The casing of a vertical gas grill needs a top. Datum is the frame's centreline and the front face of its posts. Over its side panels the casing is 466.6 mm wide, and its rear cover ends 251.6 mm back. Tapping screws of 3.5 mm enter the frame from each side at 50 and 200 mm back, 12.5 mm below its top. Two upright 5 mm pivot pins, 222 mm out and 18 mm in front, must be held and turn freely. An arm stand sits on top, its four M5 screws at 0.5 mm left and 47.5 mm right, 112 and 212 mm back. Flue gas must rise at the front into a hood whose back wall is 19 mm behind the datum. 1,500 are made a year.

One sheet of 0.8 mm stainless 304, laser cut, with a flange bent down at each side, covers the casing and takes the side screws. The flanges are 466.6 mm apart inside and 21 mm deep, with 4 mm holes for the tapping screws.

The sheet runs from 26 mm in front of the posts to 252 mm behind, so it covers the rear cover's edge. The front overhang is there for the pivots: 5.5 mm holes hold the 5 mm pins, with 8 mm of sheet ahead of their centres. The flanges' lower front corners are rounded to 17 mm, as they stick out where hands pass.

A notch 310 mm wide, open at the front and reaching 17 mm back, lets the flue gas up just ahead of the hood's back wall. Four 5.5 mm holes pass the stand's screws into the frame, so the stand's load doesn't hang on the sheet.

The model, in CadQuery:

```python
"""Lid."""

import cadquery as cq

WIDTH, DEPTH, TOP = 465, 250, 769
TUBE = 25
HALF = WIDTH / 2
TOP_RAIL_YS = (112, 212)
TOP_ARM_X = 23.5
STAND_BOLTS = 48
THIN = 0.8
PLATE = 2
BEND_R = 1
CLEAR = 4
M5_CLEAR = 5.5
LID_FRONT, LID_DROP, LID_NOSE, LID_SCREW_YS, LID_SCREW_Z = -26, 21, 17, (50, 200), TOP - TUBE / 2
HOOD_BACK_Y = 19
FLUE_W, FLUE_Y = 310, HOOD_BACK_Y - 2
PIVOT_X = 222
PIVOT_Y = -18
TOP_PIN_D = 5


def block(half_width, top, r):
    """A block as long as the lid, with its two long top edges rounded."""
    return (
        cq.Workplane("XY", origin=(0, LID_FRONT, -LID_DROP))
        .box(2 * half_width, DEPTH + PLATE - LID_FRONT, LID_DROP + top, centered=(True, False, False))
        .edges("|Y and >Z")
        .fillet(r)
    )


STAND_XS = (TOP_ARM_X - STAND_BOLTS / 2, TOP_ARM_X + STAND_BOLTS / 2)

w = HALF + THIN
p = block(w + THIN, THIN, BEND_R + THIN).cut(block(w, 0, BEND_R))
p = p.edges("|X and <Z and <Y").fillet(LID_NOSE)

# the flue gas rises through this notch into the hood
flue = (
    cq.Workplane("XY")
    .center(0, (FLUE_Y + LID_FRONT) / 2)
    .rect(FLUE_W, FLUE_Y - LID_FRONT)
    .extrude(THIN)
)
pivots = (
    cq.Workplane("XY")
    .pushPoints([(x, PIVOT_Y) for x in (-PIVOT_X, PIVOT_X)])
    .circle((TOP_PIN_D + 0.5) / 2)
    .extrude(THIN)
)
stand_bolts = (
    cq.Workplane("XY")
    .pushPoints([(x, y) for x in STAND_XS for y in TOP_RAIL_YS])
    .circle(M5_CLEAR / 2)
    .extrude(THIN)
)
screws = (
    cq.Workplane("YZ", origin=(-WIDTH, 0, 0))
    .pushPoints([(y, LID_SCREW_Z - TOP) for y in LID_SCREW_YS])
    .circle(CLEAR / 2)
    .extrude(2 * WIDTH)
)

result = p.cut(flue).cut(pivots).cut(stand_bolts).cut(screws)
```
